The driven wheels of a small toy need a hub that carries a soft tyre and turns with its axle.

- Axle: steel, 2 mm, knurled where the hub sits. It brings up to 26 mN m, and there is no room for a screw or a clip.
- Room along the axle: 7.9 mm, between a gear's end on the inner side and a fixed bearing boss on the outer side. The hub must touch neither.
- Tyre: 24 mm across and 7.4 mm wide. Inside it is 16.55 mm across, with a recess 18.55 mm across and 1 mm wide at each end, and two grooves 2.4 mm wide and 0.8 mm deep along it. It should sit stretched, and must not creep round or walk off sideways.
- Wheel load 11 N; the outer side is partly seen.
- Dry rooms, some carpet fluff.

Quantity: 200,000 a year.

The axle's knurl needs a hub that is tough enough to be pressed on without cracking, so I choose acetal, injection moulded. The bore is 1.95 mm, 0.05 mm under the axle, along the full width of 7.4 mm. That leaves 0.5 mm of room along the axle, shared between both ends.

The tyre sits in a groove 17 mm across, which stretches it by 0.45 mm. Flanges 1 mm wide and 19 mm across stop it from walking off, and two keys 2.4 mm wide stop it from creeping round. The groove cannot leave a plain two-part mould, so two side slides form it.

A solid hub would sink as it cools. It is hollowed from the inner side instead, leaving a 1.6 mm rim, a 1.5 mm web that closes the visible face, a 5 mm core round the axle and five ribs 1.1 mm thick. The gate's stub lies in a pocket 0.5 mm deep, so it does not stand out of the outer face.

The model, in build123d:

```python
"""Wheel hub."""

import math
from functools import cache
from build123d import *

DRAFT = 0.6
X = Vector(1, 0, 0)
Z = Vector(0, 0, 1)


def peg(at, way, d, length, draft=DRAFT):
    """Round, d across at its start, and growing by the draft along its way."""
    far, plane = d + 2 * length * math.tan(math.radians(draft)), Plane(at, z_dir=way)
    return Solid.make_cone(d / 2, far / 2, length, plane) if draft else Solid.make_cylinder(d / 2, length, plane)


def blade(at, way, along, width, thick, length, draft=DRAFT):
    """Oblong, width by thick at its start, and growing by the draft along its way."""
    more = length * math.tan(math.radians(draft))
    wedge = Solid.make_wedge(width, length, thick, -more, -more, width + more, thick + more)
    return Plane(at, x_dir=along, z_dir=Vector(along).cross(way)).location * Pos(-width / 2, 0, -thick / 2) * wedge


PIN_D = 2
TIGHT = 0.05
GATE_POCKET_D, GATE_POCKET_DEPTH = 2.4, 0.5
HUB_GATE = 3.3


def gate_pocket(radius, z=0, way=-1, more=0):
    """The pocket in a face at z that looks up (way = 1) or down."""
    return peg((radius, 0, z - way * (GATE_POCKET_DEPTH + more)), Z * way, GATE_POCKET_D + 2 * more, GATE_POCKET_DEPTH + 1, 3)


TYRE_W = 7.4
RIM_D = 17
RIM_FLANGE = 1


def rim(d):
    """The hub's outside: a groove between two flanges, with two keys for the tyre."""
    flanges = [peg(Z * z, Z, d + 2, RIM_FLANGE, 0) for z in (0, TYRE_W - RIM_FLANGE)]
    return [*flanges, peg((0, 0, 0), Z, d, TYRE_W, 0), blade((0, 0, 0), Z, X, d + 1.6, 2.4, TYRE_W, 0)]


@cache
def make_wheel_hub():
    with BuildPart() as hub:
        add(rim(RIM_D))
        web = Z * (TYRE_W - 1.5)
        add(peg(web, -Z, RIM_D - 3.2, TYRE_W), mode=Mode.SUBTRACT)
        add(peg(web, -Z, 5, web.Z, -DRAFT))
        with PolarLocations(0, 5):
            add(blade(web + X * (RIM_D / 4 + 0.2), -Z, X, RIM_D / 2 - 2.4, 1.1, web.Z - 0.7, -DRAFT))
        Hole((PIN_D - TIGHT) / 2)
        add(gate_pocket(HUB_GATE, TYRE_W, 1), mode=Mode.SUBTRACT)
    return hub.part


result = make_wheel_hub()
```
